Wanted: the bar that ties the left and right feet of a drone's landing gear together and carries one end of its liquid tank.

- It enters a socket at each foot, bored 16.4 mm. The sockets' stop faces are 322.9 mm apart and their mouths 263 mm apart.
- A horizontal M3 bolt crosses each socket 18 mm from its stop face.
- The tank is 200 mm wide and rests on the middle of the bar.
- Full, the tank weighs about 12 kg and stands on two such bars. A hard landing at 3 g puts 176 N on each.
- The splayed legs pull the feet apart with about 58 N in the same landing.
- Spray drips on it; 240 are needed a year.

The bar is a beam and a tie at once, and the beam decides. With 88 N at each socket's mouth and the load spread over the tank's 200 mm, the middle sees 88 x (131.5 - 50) = 7.2 N m.

A 16 mm tube fills the sockets. With a 1 mm wall it has a section modulus of 166 mm³, so the stress is 43 MPa; the 58 N of pull adds about 1 MPa. 6061-T6 yields at 276 MPa, so a thicker wall would only add mass.

Drawn tube is sawn to 322.9 mm, so that it meets both stop faces and sets the width between the feet. A jig places one 3.4 mm hole 18 mm from each end. Both run horizontally, inside the sockets and away from the highest bending. The tube is anodised against the spray.

The model, in build123d:

```python
"""Cross bar, drawn standing on one end; on the drone it lies level, and y stays horizontal."""

from math import radians, tan
from build123d import *

CLEAR = {3: 3.4, 4: 4.5, 5: 5.5}  # clearance holes by thread
GEAR_D, GEAR_WALL, SPLAY = 16, 1, 15
SKID_X = 182
SKID_Z = 16
TUBE_STOP = 12
CROSS_Z = 48
CROSS_BOLT = 30


def leg_x(z):
    """Where a leg's axis is at this height."""
    return SKID_X - (z - SKID_Z) * tan(radians(SPLAY))


CROSS_L = 2 * (leg_x(CROSS_Z) - TUBE_STOP)
BAR_CROSS_HOLES = [(z, CLEAR[3], "Y") for z in (CROSS_BOLT - TUBE_STOP, CROSS_L - CROSS_BOLT + TUBE_STOP)]
d = GEAR_D
wall = GEAR_WALL
length = CROSS_L
holes = BAR_CROSS_HOLES

with BuildPart() as piece:
    with BuildSketch():
        Circle(d / 2)
        Circle(d / 2 - wall, mode=Mode.SUBTRACT)
    extrude(amount=length)
    for z, size, axis in holes:
        with Locations((0, 0, z)):
            Cylinder(size / 2, 2 * d, rotation=(0, 90, 0) if axis == "X" else (90, 0, 0), mode=Mode.SUBTRACT)

result = piece.part
```
